- Use: speed dial of a laboratory shaker, turned by fingertips, read against a fixed mark underneath it.
- Datum: shaft axis, on the sloping front face.
- Mark: a pip 2.5 mm across and 0.5 mm high on the face, 14 mm from the axis, 15° below horizontal on the right. It must stay visible.
- Hub, glued in: a 13 mm round head with its underside at 5 mm height. Below it, down to 2.7 mm, is a D-shaped neck 11.6 mm in diameter, with its flat 5.2 mm off centre.
- Seal on the face: 18 mm across, 2 mm high.
- Turn: 300° between stops, clockwise from the lowest speed, at which the neck's flat faces straight up the slope. Torque 20 N mm, 30 at the stops.
- Room: the flat face ends 24.8 mm below the axis.
- Wiped with water, detergent and 70% ethanol.
- 1,500 a year.

The mark lies under the dial, so the dial is clear. Polycarbonate is moulded to a 43 mm skirt and a 37 mm top, which stands 6 mm above the face. The skirt ends 1.5 mm above the face. The underside is hollow over the pip, with a 1.8 mm top wall.

Ten ticks and a broad mark for the lowest speed are sunk 0.4 mm into the top, on the pip's 14 mm radius. Forty small ribs round the side give fingers a grip.

In the middle, a D-shaped hole leaves 0.1 mm a side for glue. Its flat carries the torque, so the glue only has to keep the hub in, and no press fit stresses the clear plastic. The boss round the hole stops 2.7 mm above the face, 0.7 mm clear of the seal.

The model, in CadQuery:

```python
"""Dial."""

import cadquery as cq

DIAL_D, DIAL_TOP_D, DIAL_H, DIAL_GAP, DIAL_WALL, DIAL_RIBS = 43, 37, 6, 1.5, 1.8, 40
TICKS, TICK_FIRST, TICK_STEP, TICK_R, ZERO_AT = 10, 28, 22.5, 14, -15
DIAL_HEAD_D, DIAL_FLANGE = 13, DIAL_GAP + 1.2
DIAL_KEY_D = 11.6
DIAL_KEY = 5.2
GLUE = 0.1


def turned(*points):
    """The body of a half section (r, z) about z."""
    return cq.Workplane("XZ").polyline(points).close().revolve(360, (0, 0, 0), (0, 1, 0))


def d_shape(d, flat, height):
    beyond_flat = cq.Workplane("XY", origin=(0, flat, 0)).box(d, d, height, centered=(True, False, False))
    return cq.Workplane("XY").circle(d / 2).extrude(height).cut(beyond_flat)


r, top, ceiling, head, flange = DIAL_D / 2, DIAL_TOP_D / 2, DIAL_H - DIAL_WALL, DIAL_HEAD_D / 2 + GLUE, DIAL_FLANGE
dial = turned((0, flange), (head + 0.8, flange), (head + 1, ceiling), (top - 1.4, ceiling), (r - 3.4, DIAL_GAP), (r, DIAL_GAP), (r - 0.05, flange),
              (r - 1.7, flange), (top, DIAL_H), (head, DIAL_H), (head, DIAL_H - 1), (0, DIAL_H - 1))
dial = dial.faces(">Z").edges(cq.selectors.RadiusNthSelector(-1)).fillet(1.5)
dial = (
    dial.edges("%CIRCLE")
    .filter(lambda e: abs(e.Center().z - ceiling) < 0.01)
    .fillet(0.6)
)

rib = cq.Solid.makeCone(0.8, 0.5, 1.6)
ribs = (
    cq.Workplane("XY", origin=(0, 0, flange))
    .polarArray(r - 2, 0, 360, DIAL_RIBS)
    .eachpoint(lambda loc: rib.moved(loc), True)
)
dial = dial.union(ribs)  # grip ribs
dial = dial.cut(d_shape(DIAL_KEY_D + 2 * GLUE, DIAL_KEY + GLUE, DIAL_H))

for k in range(TICKS):
    long = 3 * (k % 4 == 1)
    tick = (
        cq.Workplane("XY", origin=(0, 0, DIAL_H))
        .center(TICK_R - long / 2, 0)
        .rect(2.6 + long, 0.7)
        .extrude(-0.4)
        .rotate((0, 0, 0), (0, 0, 1), TICK_FIRST + k * TICK_STEP)
    )
    dial = dial.cut(tick)

zero = (
    cq.Workplane("XY", origin=(0, 0, DIAL_H))
    .center(TICK_R, 0)
    .rect(4, 9)
    .extrude(-0.4)
    .edges("|Z")
    .fillet(1)
    .rotate((0, 0, 0), (0, 0, 1), ZERO_AT)
)
dial = dial.cut(zero)  # marks the lowest speed

result = dial
```
